A servo motor turns a robot's turret on its base, through one pair of spur gears and then a reducer of 32.54 to 1. This is the small gear, on the motor's shaft. Distances run from the shaft's shoulder.

- Shaft Ø19, 48 mm long from a Ø24 shoulder, with a 6 mm key that stands 2.5 mm proud and an M6 thread in its end. A washer and screw clamp the gear against the shoulder.
- Mating gear: module 1.5, 93 teeth, 20° pressure angle, centres 88.5 mm apart. Its teeth lie 33 to 47 mm from the shoulder.
- Motor torque 4.8 N m, 14.4 N m at peak, 3000 rpm, both ways.
- Total play in the mesh about 0.06 mm, half of it from this gear: more shows at the tool.
- The gear goes in on the motor's shaft, through a Ø52 hole.
- Greased, closed chamber. 300 a year.

Centres of 88.5 mm at module 1.5 make 118 teeth in all, so this gear has 25. At peak the tooth force is 14.4 / 0.01875 = 768 N, and the bending stress about 768 / (14 × 1.5 × 0.34) = 108 MPa. Tempered 42CrMo4 carries that without hardening. The blank is turned from tempered bar, the keyway broached right through, and the teeth hobbed last, true to the bore and 0.03 mm thin. No later quench can spoil the play.

The teeth are 18 mm wide and overlap the mating gear by 2 mm at each end. The hub is Ø32, below the root circle of Ø33.75, so the hob runs out over it freely. It leaves 3.7 mm of steel above the keyway. At 49 mm the gear is 1 mm longer than the shaft, so the end washer clamps the gear and not the shaft. Its Ø40.5 passes the Ø52 hole.

The model, in build123d:

```python
"""J1 pinion. z = 0 is the toothed end, under the washer; the hub's end, at z = 49, sits on the shaft's shoulder."""

import math
from collections import namedtuple
from build123d import *

KEYS = {8: (2, 1.2), 10: (3, 1.8), 14: (5, 3), 19: (6, 3.5), 22: (6, 3.5)}  # DIN 6885 by shaft: width, depth in the shaft
Motor = namedtuple("Motor", "frame length flange pilot pilot_h pcd m shaft shaft_l sockets plug")
MOTOR_1 = Motor(100, 172, 11, 95, 6, 115, 8, 19, 55, 105, "Mini-Fit 2x3")
MODULE = 1.5
PINION_TEETH = 25
BACKLASH = 0.03
PINION_W = 18
PINION_L = 49


def up(z, x=0, y=0):
    return Plane((x, y, z), (1, 0, 0), (0, 0, 1))


def polar(r, angle):
    return r * math.cos(math.radians(angle)), r * math.sin(math.radians(angle))


def outline(points):
    """A face through points (x, y) or (x, y, corner radius)."""
    area = sum(a[0] * b[1] - a[1] * b[0] for a, b in zip(points, [*points[1:], points[0]]))
    with BuildSketch() as sketch:
        Polygon(*[p[:2] for p in (points if area > 0 else points[::-1])], align=None)
        for p in points:
            if len(p) > 2:
                fillet(sketch.vertices().sort_by_distance((p[0], p[1], 0))[0], p[2])
    return sketch.sketch


def turned(profile, on=Plane.XY):
    """A profile of (diameter, z) or (diameter, z, corner radius), revolved about the plane's normal."""
    with BuildPart() as part:
        revolve(Plane.XZ * outline([(p[0] / 2, *p[1:]) for p in profile]), Axis.Z)
    return on * part.part


def block(x, y, z, r=0):
    with BuildPart() as part:
        with Locations((sum(x) / 2, sum(y) / 2, sum(z) / 2)):
            Box(abs(x[1] - x[0]), abs(y[1] - y[0]), abs(z[1] - z[0]))
        if r:
            fillet(part.edges(), r)
    return part.part


def cut(*solids):
    add(list(solids), mode=Mode.SUBTRACT)


def keyway(shaft, z0, z1):
    width, depth = KEYS[shaft]
    return block((0, keyway_top(shaft)), (-width / 2, width / 2), (z0, z1))


def keyway_top(shaft):
    width, depth = KEYS[shaft]
    return shaft / 2 + width - depth + 0.3


PINION_OD = MODULE * (PINION_TEETH + 2)
PINION = [(MOTOR_1.shaft, 0), (PINION_OD, 0), (PINION_OD, PINION_W), (32, PINION_W), (32, PINION_L - 1), (30, PINION_L), (MOTOR_1.shaft + 1, PINION_L), (MOTOR_1.shaft, PINION_L - 0.5)]


def flank(module, teeth, backlash=BACKLASH):
    """Radius and half angle of an involute tooth at the root, twice on the way and at the tip."""
    pitch = module * teeth / 2
    base, root, tip = pitch * math.cos(math.radians(20)), pitch - 1.25 * module, pitch + module
    start = max(base, root + 0.25 * module)

    def roll(r):
        angle = math.acos(min(base / r, 1))
        return math.tan(angle) - angle
    return [(r, math.degrees((math.pi * module / 2 - backlash) / (2 * pitch) + roll(pitch) - roll(r))) for r in (root, start, (start + tip) / 2, tip)]


def gear_outline(module, teeth):
    edges, side_of_tooth = [], flank(module, teeth)
    for k in range(teeth):
        rise, fall, after = ([polar(r, 360 * n / teeth + way * a) for r, a in side_of_tooth] for n, way in ((k, -1), (k, 1), (k + 1, -1)))
        edges += [Edge.make_line(*rise[:2]), Edge.make_three_point_arc(*rise[1:]), Edge.make_line(rise[3], fall[3]),
                  Edge.make_three_point_arc(*fall[:0:-1]), Edge.make_line(fall[1], fall[0]), Edge.make_line(fall[0], after[0])]
    return Face(Wire(edges))


with BuildPart() as part:
    add(turned([(d + 1 if d == PINION_OD else d, z) for d, z in PINION]))
    extrude(up(-1) * gear_outline(MODULE, PINION_TEETH), 60, (0, 0, 1), mode=Mode.INTERSECT)
    cut(keyway(MOTOR_1.shaft, 0, PINION_L))

result = part.part
```
